Both ends of a row of LR44 cells in a toy need the same contact piece. Datum: the inner floor of the cell box at its end wall; x up from the floor, z toward the cells; mm.

- Cells: 11.6 across, centred at x 5.8. At one end the piece touches the plus face directly. At the other it carries a soldered coil spring, 5 outside, of 0.4 wire, which it must centre.
- Box floor: 1.2 thick, with a slot 3.0 × 0.5 against the end wall.
- Once fitted it must stay put without glue or screws, against a spring push of about 3 N.
- A thin lead, 0.8 over its insulation, is soldered to it outside the box.
- It must resist damp air and take solder.
- Two a toy, 400,000 a year.

It has to conduct, bend once without cracking, and take solder: 0.3 mm brass strip, stamped in a progressive die and nickel plated against damp.

The plate is 7 mm wide and reaches 9.3 mm up the end wall, past the cell's centre. A dimple 0.5 mm high sits on that centre. At the plus end it meets the cell. At the other its 4 mm base fits inside the spring's 4.2 mm bore, so one piece serves both ends.

A tail 2.6 mm wide passes the slot, and the wider plate's shoulders stop on the floor. The tail is then bent over by 60 degrees beneath it, and that locks the piece in with no other fastener. The tail's end has a 1 mm hole for the lead, so the wire is hooked in before it is soldered.

The model, in build123d:

```python
"""Cell contact. x along the strip from its shoulder, z toward the cells. The tail is bent over under the box after fitting."""

import math
from build123d import *

CELL_D = 11.6
CONTACT_T, CONTACT_W, CONTACT_CORNER, DIMPLE_D, DIMPLE_H = 0.3, 7, 1, 3, 0.5
TAIL_W = 2.6
TAIL_L = 3
TAIL_HOLE = 1
TAIL_R = 0.3
TAIL_ANGLE = 60
BOX_WALL = 1.2
bent = True

middle, bend_r = CELL_D / 2, TAIL_R + CONTACT_T / 2
with BuildPart() as contact:
    with BuildSketch(Plane.XZ):
        with BuildLine():
            stem = Line((0, CONTACT_T / 2), (-BOX_WALL, CONTACT_T / 2))
            knee = JernArc(stem @ 1, stem % 1, bend_r, TAIL_ANGLE) if bent else Line(stem @ 1, stem @ 1 + stem % 1 * bend_r * math.radians(TAIL_ANGLE))
            tail = Line(knee @ 1, knee @ 1 + knee % 1 * TAIL_L)
        trace(line_width=CONTACT_T)
    extrude(amount=TAIL_W / 2, both=True)
    eye = tail @ (1 - TAIL_W / 2 / TAIL_L)
    with Locations(Pos(eye.X, 0, eye.Y) * Rot(0, -TAIL_ANGLE if bent else 0, 0)):
        Cylinder(TAIL_HOLE / 2, 2 * CONTACT_T, mode=Mode.SUBTRACT)
    with BuildSketch() as plate:
        Rectangle(middle + CONTACT_W / 2, CONTACT_W, align=(Align.MIN, Align.CENTER))
        fillet(plate.vertices().group_by(Axis.X)[-1], CONTACT_CORNER)
    extrude(amount=CONTACT_T)
    for z, mode in ((CONTACT_T, Mode.ADD), (0, Mode.SUBTRACT)):  # dimple: meets the plus face, or centres the spring
        with Locations((middle, 0, z)):
            Cone(DIMPLE_D / 2 + DIMPLE_H, DIMPLE_D / 2, DIMPLE_H, align=(Align.CENTER, Align.CENTER, Align.MIN), mode=mode)

result = contact.part
```
